A small unmanned vehicle needs a removable lid for its hull that also carries the load. Positions are (across, back) in mm from the vehicle's middle.

- It rests on a gasketed frame shaped like a cross: ±268 x ±157 in the middle, with arms ±102 wide reaching ±382. The frame is 20 wide, and 25 at its left and right sides.
- M4 threads in the frame: (±252, ±50), (±252, ±145), (±175, ±145), (±91, ±165), (±91, ±270), (±91, ±370), (±30, ±370).
- A cover lies flat on top, so nothing may stand up under it.
- M6 bolts from above: payload (±200, ±100), 50 kg; mast (±48, -59) and (±48, 37); equipment box (±70, 195) and (±70, 350).
- Two cable entries, 84 x 30, centred at (0, -11) and (0, 215), with M4 screws 36 to each side. Leads pass with their plugs on.
- 100 a year.

The lid must be flat on both faces, so it is a single 3 mm sheet of 5052-H32, cut by laser. Its outline stays 3 mm inside the frame's edge, and 8 mm at the left and right sides.

All 28 frame screws are countersunk. The M4 countersink is about 2.3 mm deep, so it fits in the sheet and the cover can lie flat.

The sheet is too thin for good M6 threads. The twelve load bolts get 8.7 mm holes for clinch nuts pressed in from below, so that a pull from above seats them harder. The payload bolts lie about 40 mm from the frame's inner edge, which keeps the bending span short.

Each cable opening is 56 x 22 mm. That passes a plug and still leaves 5 mm of metal beside the entry's own clinch nuts.

The model, in CadQuery:

```python
"""Deck plate."""

import cadquery as cq

AXLE_Y = 338
BAY = 38  # from an axle to the inner face of the hull's end wall
BOX_HALF = 102
BULKHEAD_T = 6
CROSS_Y = 155
CROSS_T = 2
END_Y = AXLE_Y + BAY
DECK_T = 3
FRAME_HALF = 268
DECK_NARROW = 5
PAYLOAD_HOLES = [(x, y) for x in (-200, 200) for y in (-100, 100)]  # M6 in the deck, shut by flush screws
DECK_SCREWS = [(sx * x, sy * y) for x, y in ((252, 50), (252, 145), (175, 145), (91, 165), (91, 270), (91, 370), (30, 370)) for sx in (-1, 1) for sy in (-1, 1)]
ENTRY_CUT = (56, 22, 3)
ENTRY_SCREWS = [(-36, 0), (36, 0)]
MAST_Y = -11
MAST_BOLTS = [(x, y) for x in (-48, 48) for y in (-48, 48)]
CASE_Y = 280
CASE_BOLTS = [(x, y) for x in (-70, 70) for y in (-85, 70)]
CASE_HOLE_Y = -65
CLEAR = {2.5: 2.9, 3: 3.4, 4: 4.5, 5: 5.5, 6: 6.6, 8: 8.4, 10: 10.2}
CLINCH = {4: 5.4, 5: 6.4, 6: 8.7}


def both_sides(*points):
    """The outline whose right half is given, mirrored about v."""
    return [*points, *[(-x, y) for x, y in points[::-1]]]


def moved(spots, by):
    return [(x + by[0], y + by[1]) for x, y in spots]


def deck_outline(inset, narrower=0):
    x, y, bx, by = FRAME_HALF - inset - narrower, CROSS_Y + CROSS_T - inset, BOX_HALF - inset, END_Y + BULKHEAD_T - inset
    return both_sides((bx, -by), (bx, -y), (x, -y), (x, y), (bx, y), (bx, by))


DECK_NUTS = moved(MAST_BOLTS, (0, MAST_Y)) + moved(CASE_BOLTS, (0, CASE_Y)) + PAYLOAD_HOLES
ENTRY_SPOTS = [(0, MAST_Y), (0, CASE_Y + CASE_HOLE_Y)]

entries = (
    cq.Workplane("XY")
    .pushPoints(ENTRY_SPOTS)
    .rect(ENTRY_CUT[0], ENTRY_CUT[1])
    .extrude(DECK_T)
    .edges("|Z")
    .fillet(ENTRY_CUT[2])
)

deck = (
    cq.Workplane("XY")
    .polyline(deck_outline(3, DECK_NARROW))
    .close()
    .extrude(DECK_T)
    .edges("|Z")
    .fillet(4)
    .cut(entries)
    .faces(">Z")
    .workplane(origin=(0, 0, 0))
    .pushPoints(DECK_NUTS)
    .hole(CLINCH[6])
    .pushPoints([p for spot in ENTRY_SPOTS for p in moved(ENTRY_SCREWS, spot)])
    .hole(CLINCH[4])
    # Clearance holes with the countersink of ISO 10642.
    .pushPoints(DECK_SCREWS)
    .cskHole(CLEAR[4], 2 * 1.13 * 4, 90)
)

result = deck
```
